- Ends the lower tube of a camera jib at a pivot with adjustable drag. 1,000 a year.
- Datum: pivot axis and tube centreline, crossing at right angles.
- Tube: 32 mm square, 31.4 mm between its milled top and bottom, ending 18 mm before the axis; M4 threads above and below at 25 and 41 mm before it.
- Pivot shaft: 16.99 mm. It must slide lengthwise but not turn; it has a 1 mm deep flat on top, from 0.5 mm outward to 7.5 mm toward the housing.
- Housing side: a friction washer, 35.8 mm outside, 27 inside, 3 thick, presses on the housing's face 24 mm from the centreline.
- Outer side: four disc springs, 20 mm across, seated 5 mm from the centreline. A 48 mm hand knob presses them; its rim starts 17.5 mm out and moves 1.25 mm inward.
- Loads: springs up to 700 N; 460 N along the tube.

The springs, the shaft and the friction washer all work along one axis, so their seats are bored into one block of 6061-T6, milled on all sides and black anodised.

From the outer side, a 20.5 mm recess holds the springs. A 50 mm relief, 4.5 mm deep, lets the knob's rim sink in. Toward the tube this relief opens the socket, and there the rim ends its 1.25 mm of travel 0.25 mm above the tube's side. On the housing side, a seat 36 mm across and 1 mm deep centres the friction washer. Between them the shaft slides in a 17.05 mm bore. An M6 set screw from above just touches its flat, so it can slide but not turn.

The tube enters a socket 32 mm deep with 0.08 mm of play in height, held by four countersunk M4 screws. Six 7 mm holes save mass; they stop 3.5 mm under the friction washer's seat, and none lies where the set screw passes.

The part in CadQuery (millimetres):

```python
"""Lower block."""

import math
import cadquery as cq

TAIL_X = 450
CLEAR = {3: 3.4, 4: 4.5, 5: 5.5, 6: 6.6, 8: 9}
COUNTERSINK = {3: 6.8, 4: 9, 5: 11.3}
TAIL_BEARING = (17, 26, 5, 19.9)  # 6803
TUBE = 32
TUBE_R = 3.5
TUBE_X1 = 432
TUBE_SEAT = 31.4
SEAT_FIT = 0.08
BLOCK, BLOCK_X0, BLOCK_Y0, BLOCK_Y1, BLOCK_EDGE, BLOCK_SCREW_XS = 40, 400, -20, 22, 1.5, (409, 425)
SOCKET, SOCKET_R = TUBE + 0.5, TUBE_R
LOWER_CORES = (15, 7)
CORE_DEPTH = 33
CORE_ANGLES = (45, 135, 225, 270, 315)
DRAG_SET_Y = 3
SPRING_SEAT_Y = -5
SPRING_SEAT_D = 20.5
FRICTION_D = 36
FRICTION_Y = 21
TENSION_D = 48
TENSION_FLOOR_Y = -15.5


def side(y):
    """The upright plane across the pivots at y; its sketch axes are x and z, and it looks toward -y."""
    return cq.Workplane("XZ", origin=(0, y, 0))


def polar(r, angle):
    return r * math.cos(math.radians(angle)), r * math.sin(math.radians(angle))


def block_body():
    """Around its tail pivot."""
    x0, x1 = BLOCK_X0 - TAIL_X, TUBE_X1 - TAIL_X
    block = (
        side(BLOCK_Y0)
        .moveTo(x0, -BLOCK / 2)
        .lineTo(0, -BLOCK / 2)
        .threePointArc((BLOCK / 2, 0), (0, BLOCK / 2))
        .lineTo(x0, BLOCK / 2)
        .close()
        .extrude(BLOCK_Y0 - BLOCK_Y1)
    )
    block = block.edges("|Y").edges("<X").chamfer(BLOCK_EDGE)
    block = block.faces("<Y").edges().chamfer(BLOCK_EDGE)
    socket = (  # fits the tube's seats, and clears its sides and corners
        cq.Sketch()
        .rect(SOCKET, TUBE_SEAT + SEAT_FIT)
        .vertices()
        .fillet(SOCKET_R)
        .reset()
        .rarray(SOCKET - 2 * SOCKET_R, SOCKET - 2 * SOCKET_R, 2, 2)
        .circle(SOCKET_R)
        .reset()
        .clean()
    )
    block = block.cut(cq.Workplane("YZ", origin=(x0, 0, 0)).placeSketch(socket).extrude(x1 - x0))
    for s in (-1, 1):
        face = cq.Workplane(cq.Plane(origin=(0, 0, s * BLOCK / 2), xDir=(1, 0, 0), normal=(0, 0, s)))
        block = (
            block.copyWorkplane(face)
            .pushPoints([(x - TAIL_X, 0) for x in BLOCK_SCREW_XS])
            .cskHole(CLEAR[4], COUNTERSINK[4], 90, depth=BLOCK / 2)
        )
    return block


bearing_r = (TAIL_BEARING[0] + 0.05) / 2
pivot_bore = (
    cq.Workplane("XY")
    .polyline([
        (0, BLOCK_Y0),
        (TENSION_D / 2 + 1, BLOCK_Y0),
        (TENSION_D / 2 + 1, TENSION_FLOOR_Y),
        (SPRING_SEAT_D / 2, TENSION_FLOOR_Y),
        (SPRING_SEAT_D / 2, SPRING_SEAT_Y),  # seat of the disc springs
        (bearing_r, SPRING_SEAT_Y),
        (bearing_r, FRICTION_Y - 0.5),
        (bearing_r + 0.5, FRICTION_Y),
        (FRICTION_D / 2, FRICTION_Y),
        (FRICTION_D / 2, BLOCK_Y1),
        (0, BLOCK_Y1),
    ])
    .close()
    .revolve(360, (0, 0, 0), (0, 1, 0))
)
cores = (
    side(TENSION_FLOOR_Y)
    .pushPoints([polar(LOWER_CORES[0], a) for a in (*CORE_ANGLES, 0)])
    .circle(LOWER_CORES[1] / 2)
    .extrude(-CORE_DEPTH)
)
drag_set = cq.Workplane("XY", origin=(0, DRAG_SET_Y, 0)).circle(6 / 2).extrude(BLOCK / 2)

result = block_body().cut(pivot_bore).cut(cores).cut(drag_set)
```
